If a robot's control fails, this sacrificial stop must catch its turning body just past 170° either way, absorb up to 400 J, and yet not yield at the drive's own 215 N m. It stands in a 20 mm reamed socket, 55 mm deep and open below, with an M4 set screw entering from the side 40 mm under the mouth; the socket's axis is 99.5 mm from the turning axis at the mouth and leans 4° toward it. A 19 mm wide lug, opposite at zero, strikes 60 to 71 mm above the mouth, another lug sweeps past 75 mm above it, and the walls behind leave 11 mm from the pin's axis low down and 10 mm near the top. It stands in the open among coolant, is replaced on site after a hit, and 3,000 are needed a year.

Bending soaks up far more energy than a stiff stop could, so the pin is C45 left soft. It should fold near 890 N m about the turning axis, and absorb about 450 J as it does. Both figures need a test.

It fills the 20 mm socket and tapers to 17 mm at 40 mm height, so it bends at the mouth, where the moment is greatest. The tip is 11 mm thick. At 95 mm radius, lug and tip then meet at 180° - asin((9.5 + 5.5) / 95) = 171°. A plain 20 mm pin would stop the lug at 168°, inside the working range.

The top ends at 71 mm, below the sweeping lug. A groove 1.5 mm deep takes the set screw, so the pin cannot creep out. It is turned from bar and zinc plated, since it stands in the wet.

CAD program (build123d, mm):

```python
"""J1 stop pin."""

from build123d import *

FIT = 0.03
STOP_SOCKET = (20, 55)
STOP_TAPER, STOP_SCREW_Z = [(17, 40), (11, 58), (11, 71)], -40  # diameter and height above the socket


def broken(profile):
    """The corners (r, z) of a turned section; a third figure at a corner is its chamfer."""
    points = []
    for before, corner, after in zip(profile[-1:] + profile[:-1], profile, profile[1:] + profile[:1]):
        here = Vector(corner[:2])
        ends = [here + (Vector(p[:2]) - here).normalized() * corner[2] for p in (before, after)] if len(corner) > 2 else [here]
        points += [(p.X, p.Y) for p in ends]
    return points


def half_section(profile):
    """A turned section, ready to revolve about z."""
    return Face(Wire.make_polygon([(r, 0, z) for r, z in broken(profile)]))


def groove(floor, start, width):
    return half_section([(floor, start), (floor + 2, start), (floor + 2, start + width), (floor, start + width)])


def shaft_r(d):
    """The radius of what slides into a bore of size d."""
    return (d - FIT) / 2


STOP_PIN_PROFILE = [(0, -STOP_SOCKET[1]), (shaft_r(STOP_SOCKET[0]), -STOP_SOCKET[1], 1), (shaft_r(STOP_SOCKET[0]), 0),
                    *[(d / 2, z) for d, z in STOP_TAPER[:-1]], (STOP_TAPER[-1][0] / 2, STOP_TAPER[-1][1], 0.5), (0, STOP_TAPER[-1][1])]
STOP_PIN_GROOVE = (8.5, STOP_SCREW_Z - 2.1, 4.15)  # radius, start and width, for the set screw

with BuildPart() as pin:
    revolve(half_section(STOP_PIN_PROFILE), Axis.Z)
    revolve(groove(*STOP_PIN_GROOVE), Axis.Z, mode=Mode.SUBTRACT)

result = pin.part
```
